- The swinging arm of a sextant: it carries a mirror over the pivot and the fine drive at its foot, and shows the degree scale.
- Datum: pivot (0, 0), underside z = 0, foot towards -y.
- Journal: 7.98 mm spigot, 2.5 mm high; M3 screws pass through at (5.9, -15.3) and (10.8, 12.3).
- Scale: 0.5 mm below; ticks from radius 143 to 139 mm, every fifth to 137.
- Keepers below: M2.5 screws at (-28.1, -144.4), (-23.2, -145.4), (23.6, -145.2), (28.6, -144.4).
- M3 pivot screws: A (17.3, -150.5), B (3.2, -155.4).
- 5 mm guide at (-27.3, -155.5), turning 3.8° anticlockwise about A.
- 4.5 mm pin at (-3.8, -155.2), turning 12° anticlockwise about B; the arm stops it, at 207 N.
- Spring block's round-ended tenon, 4.98 x 11.78 mm along x, at (22, -163.8).
- Salt air; 400 a year.

All the neighbours meet a flat arm, so it can be one 3 mm plate. I laser cut it from aluminium 5052, which resists salt, then ream, tap and mill it and anodise it black. Below the round head, 46 mm across, the bar narrows from about 21 mm to about 17 mm above the foot.

The pivot hole is reamed to 8 mm for the spigot. The guide and the pin get curved slots 5.4 mm wide. The pin's slot ends so that it stops the pin at 12 degrees, and 207 N on 4.5 x 3 mm is only 15 MPa.

A window 24.5 mm wide shows about 10 degrees of arc. A plain 3 mm edge would hold the index line 3.5 mm above the scale and invite misreading from the side. A 45 degree bevel brings the line down to 0.8 mm above it.

CAD program (FreeCAD, mm):

```python
"""Index arm."""

import math
import FreeCAD as App
import Part
from FreeCAD import Vector

CLEAR = {2: 2.4, 2.5: 2.9, 3: 3.4, 4: 4.5}
READING = 68
TICK_DEPTH = 0.35
TICK_ANGLE = 60
SPIGOT_D = 8
ARM_T = 3
HEAD_R = 23
ARM = [(-11, 0), (-8.6, -117.5, 12), (-32, -130.5, 5), (-32, -168.5, 4), (30.5, -168.5, 3.5), (30.5, -150.5, 7), (42.5, -144, 6.5),
       (41.5, -133.5, 6), (30, -131.3, 6), (24.5, -123.3, 5), (8.6, -119.5, 10), (11, 0)]
WINDOW_W, WINDOW_Y, BEVEL_W, BEVEL_EDGE = 24.5, (-128, -140.7), 9, 0.3  # the bevel brings the index line down to the scale
UP = Vector(0, 0, 1)


def turned(vector, angle):
    """The vector turned about Z by an angle in degrees."""
    c, s = math.cos(math.radians(angle)), math.sin(math.radians(angle))
    return Vector(c * vector.x - s * vector.y, s * vector.x + c * vector.y, vector.z)


KEEPER_R = 147.1
KEEPER_ANGLES = (-11, 9.25)
KEEPER_PITCH = 5
KEEPER_SCREWS = [turned(Vector(x, -KEEPER_R, 0), a) for a in KEEPER_ANGLES for x in (0, KEEPER_PITCH)]
SWING_AT, GUIDE_AT = Vector(17.3, -150.5, 0), Vector(-27.3, -155.5, 0)
LEVER_AT, PIN_AT = Vector(3.2, -155.4, 0), Vector(-3.8, -155.2, 0)
SQUEEZE, PIN_ROOM = 12, 0.45  # the lever's angle, which lifts the worm 0.4 clear of the teeth, and the room round its pin
PIN_END = LEVER_AT + turned(PIN_AT - LEVER_AT, SQUEEZE)
SWING = math.degrees((PIN_AT - SWING_AT).getAngle(PIN_END - SWING_AT))
SHOULDER_D = 5
PIN_D = 4.5
FIXED_AT = Vector(22, -163.8, 0)
FIXED_PITCH = 6.8
TENON_W = 5
SIGHT, BEAM = 2, 46
HORIZON_ANGLE = (SIGHT + BEAM) / 2
INDEX_ANGLE = HORIZON_ANGLE - READING / 2
FLANGE_HOLES = [Vector(8.5, y, 0) for y in (-14, 14)]
FLANGE_SCREWS = [turned(hole, INDEX_ANGLE) for hole in FLANGE_HOLES]


def rounded(corners):
    """A polygon, ARM_T thick, whose corners are (x, y) or (x, y, radius)."""
    outline = Part.makePolygon([Vector(c[0], c[1], 0) for c in corners + corners[:1]])
    shape = Part.Face(outline).extrude(UP * ARM_T)
    for x, y, radius in (c for c in corners if len(c) == 3):
        edges = [e for e in shape.Edges if all(math.hypot(v.X - x, v.Y - y) < 1e-5 for v in e.Vertexes)]
        shape = shape.makeFillet(radius, edges)
    return shape


def engraved(start, end):
    """The groove of a 60 degree engraving cutter from start to end."""
    half = TICK_DEPTH * math.tan(math.radians(TICK_ANGLE / 2))
    along = (end - start).normalize()
    side = along.cross(Vector(0, 0, -1)).normalize()
    out = along.cross(side)
    tip = start - along * half
    corners = [tip - side * half, tip - out * TICK_DEPTH, tip + side * half]
    profile = Part.Face(Part.makePolygon(corners + corners[:1]))
    return profile.extrude(along * ((end - start).Length + 2 * half))


def arc_slot(centre, through, start, end, width):
    reach = through - centre
    radius, half = reach.Length, width / 2
    middle = (start + end) / 2

    def at(angle, out=0, ahead=0):
        radial = turned(reach, angle) * ((radius + out) / radius)
        return centre + radial + turned(reach, angle + 90) * (ahead / radius)

    arcs = [
        Part.Arc(at(start, half), at(middle, half), at(end, half)),
        Part.Arc(at(end, half), at(end, ahead=half), at(end, -half)),
        Part.Arc(at(end, -half), at(middle, -half), at(start, -half)),
        Part.Arc(at(start, -half), at(start, ahead=-half), at(start, half)),
    ]
    return Part.Face(Part.Wire([arc.toShape() for arc in arcs])).extrude(UP * ARM_T)


def arm_blank():
    """The arm's outline with its window and slots; the end of the drive pin's slot stops the release."""
    w, (far, near) = WINDOW_W / 2, WINDOW_Y
    window = rounded([(-w, far, 0.5), (-w, near, 0.5), (w, near, 0.5), (w, far, 0.5)])
    return (
        rounded(ARM)
        .fuse(Part.makeCylinder(HEAD_R, ARM_T))
        .removeSplitter()
        .cut(window)
        .cut(arc_slot(SWING_AT, GUIDE_AT, -5.5, SWING + 0.3, SHOULDER_D + 0.4))
        .cut(arc_slot(LEVER_AT, PIN_AT, -1, SQUEEZE - math.degrees(PIN_ROOM / (PIN_AT - LEVER_AT).Length), PIN_D + 2 * PIN_ROOM))
    )


BEVEL, BEVEL_OFF = ARM_T - BEVEL_EDGE, 0.5  # its depth, and how far inside the window the axis of its round ends lies
INDEX_MARK = Vector(0, WINDOW_Y[1] - BEVEL, ARM_T), Vector(0, WINDOW_Y[1], BEVEL_EDGE)  # the line that the scale is read by

arm = arm_blank()
for d, places in ((SPIGOT_D, [Vector(0, 0, 0)]), (CLEAR[3], FLANGE_SCREWS), (2.5, KEEPER_SCREWS), (3, [SWING_AT, LEVER_AT])):
    for place in places:
        arm = arm.cut(Part.makeCylinder(d / 2, ARM_T, place))

left, right = FIXED_AT - Vector(FIXED_PITCH / 2, 0, 0), FIXED_AT + Vector(FIXED_PITCH / 2, 0, 0)
across, tip = Vector(0, TENON_W / 2, 0), Vector(TENON_W / 2, 0, 0)
tenon_outline = [
    Part.LineSegment(left - across, right - across),
    Part.Arc(right - across, right + tip, right + across),
    Part.LineSegment(right + across, left + across),
    Part.Arc(left + across, left - tip, left - across),
]
tenon = Part.Face(Part.Wire([edge.toShape() for edge in tenon_outline])).extrude(UP * ARM_T)

bevel_r = BEVEL + BEVEL_OFF
bevel_tip = bevel_r - ARM_T  # the sides slope at 45 degrees
bevel_y = WINDOW_Y[1] + BEVEL_OFF
section = [(-bevel_tip, 0), (bevel_tip, 0), (bevel_r, ARM_T), (-bevel_r, ARM_T), (-bevel_tip, 0)]
bevel = Part.Face(Part.makePolygon([Vector(-BEVEL_W / 2, bevel_y + y, z) for y, z in section])).extrude(Vector(BEVEL_W, 0, 0))
round_ends = []
for side in (-1, 1):
    centre = Vector(side * BEVEL_W / 2, bevel_y, 0)
    half_cone = Part.makeCone(bevel_tip, bevel_r, ARM_T, centre, UP, 180)
    round_ends.append(half_cone.rotated(centre, UP, -90 * side))
bevel = bevel.multiFuse(round_ends).removeSplitter()

arm = arm.cut(tenon).cut(bevel).cut(engraved(*INDEX_MARK))

result = arm.removeSplitter()
Part.show(result)
```
